A membrane keypad needs a stiff plate behind it, which also closes the front of the terminal's case. Origin: middle of the case mouth; X right, Y up.
- Mouth 205 x 127 mm, corners R8. A hinge leaf, 127 wide and 1.2 thick, lies on its lower wall. Even seam, no contact.
- Keypad 180 x 102 about (0, -3), laid up on two 3 mm pins at (±84, -3).
- Display glass 70 x 22 reaches into the plate from behind at (0, 28.5).
- The keypad's cable socket needs at least 15 x 18 at (-73, 17).
- A circuit board lies 12.7 mm behind the plate's front. 4-40 screws come through it at (±69, ±40), (9, -36.5) and (51, -36.5).
- A 4 N magnet with an M3 stud sits at (0, 56).
- 10 N on any key may bend the plate by 1 mm at most.
- Weight matters. 2,000 a year.

Stiffness for little weight points to aluminium sheet. I check the strip below the display opening, 56 mm wide and 138 mm between supports. In 1.5 mm sheet it bends about 0.5 mm under 10 N; the same sum for 1 mm gives 1.7 mm, over the limit. So the plate is 1.5 mm 5052-H32, laser cut and powder coated.

It measures 203.8 x 125.8 mm, which leaves a 0.6 mm seam. A notch 1.2 mm deep and 129 mm wide along the lower edge keeps the same gap to the hinge leaf.

The display opening is 73 x 25 mm, 1.5 mm clear of the glass all round. The cable slot is 16 x 19 mm. Its corners are R1, which clears those of a 15 x 18 mm socket by 0.3 mm; the display opening's R2 would cut 0.12 mm into them. Six 4.22 mm holes, reamed after cutting, take clinched steel standoffs, so no screw heads stand up under the keypad. Two 3 mm holes fit the lay-up pins, and a 3.4 mm hole passes the magnet's stud. The standoff and pin holes are plugged during coating, as the powder would narrow them by 0.1 mm or more.

CAD program (build123d, mm):

```python
"""Backer."""

from build123d import *

SHEET, CORNER_R = 1.5, 2
CASE_W = 208
CASE_H = 130
CASE_R = 9.5
MAGNET_Y = 56
MAGNET_HOLE = 3.4
LEAF_T = 1.2
HINGE_L = 127
LEAF_RELIEF = 3.7
HINGE_NOTCH = (HINGE_L + 2, 2 * LEAF_RELIEF, 0.8)
MIDDLE, BACKER_SEAM = (0, -3), 0.6
BACKER, BACKER_R = (CASE_W - 2 * (SHEET + BACKER_SEAM), CASE_H - 2 * (SHEET + BACKER_SEAM)), CASE_R - SHEET - BACKER_SEAM
STANDOFF_D = 4.22
TAIL_SLOT, TAIL_SLOT_R = (16, 19), 1  # a radius over 1.7 would foul the corners of the keypad's 15 x 18 socket
TAIL_AT = (-73, 17)
TOWERS = [(i * 69, j * 40) for i in (-1, 1) for j in (-1, 1)]
DISPLAY_AT = (0, 28.5)
GLASS = (70, 22, 7.2)
GLASS_OPENING = (GLASS[0] + 3, GLASS[1] + 3)
SOCKET_AT = (30, -36.5)
SOCKET_STAYS = [(SOCKET_AT[0] + side * 21, SOCKET_AT[1]) for side in (-1, 1)]  # a standoff at each end of the circuit board's DE-9 socket takes the pull of its cable
STANDOFFS = TOWERS + SOCKET_STAYS
JIG_HOLES, JIG_HOLE = [(side * 84, MIDDLE[1]) for side in (-1, 1)], 3  # backer and layers are laid up on two pins


def backer_openings():
    with BuildSketch() as openings:
        with Locations(DISPLAY_AT):
            RectangleRounded(*GLASS_OPENING, CORNER_R)
        with Locations(TAIL_AT):
            RectangleRounded(*TAIL_SLOT, TAIL_SLOT_R)
    return openings.sketch


stock = 0

with BuildPart() as backer:
    with BuildSketch():
        RectangleRounded(*BACKER, BACKER_R)
        with Locations((0, -BACKER[1] / 2)):
            RectangleRounded(HINGE_NOTCH[0], 2 * LEAF_T, HINGE_NOTCH[2], mode=Mode.SUBTRACT)  # passes the hinge's leaf
        add(backer_openings(), mode=Mode.SUBTRACT)
    extrude(amount=SHEET)
    with Locations(STANDOFFS):
        Hole((STANDOFF_D - stock) / 2)
    with Locations(JIG_HOLES):
        Hole(JIG_HOLE / 2)
    with Locations((0, MAGNET_Y)):
        Hole(MAGNET_HOLE / 2)

result = backer.part
```
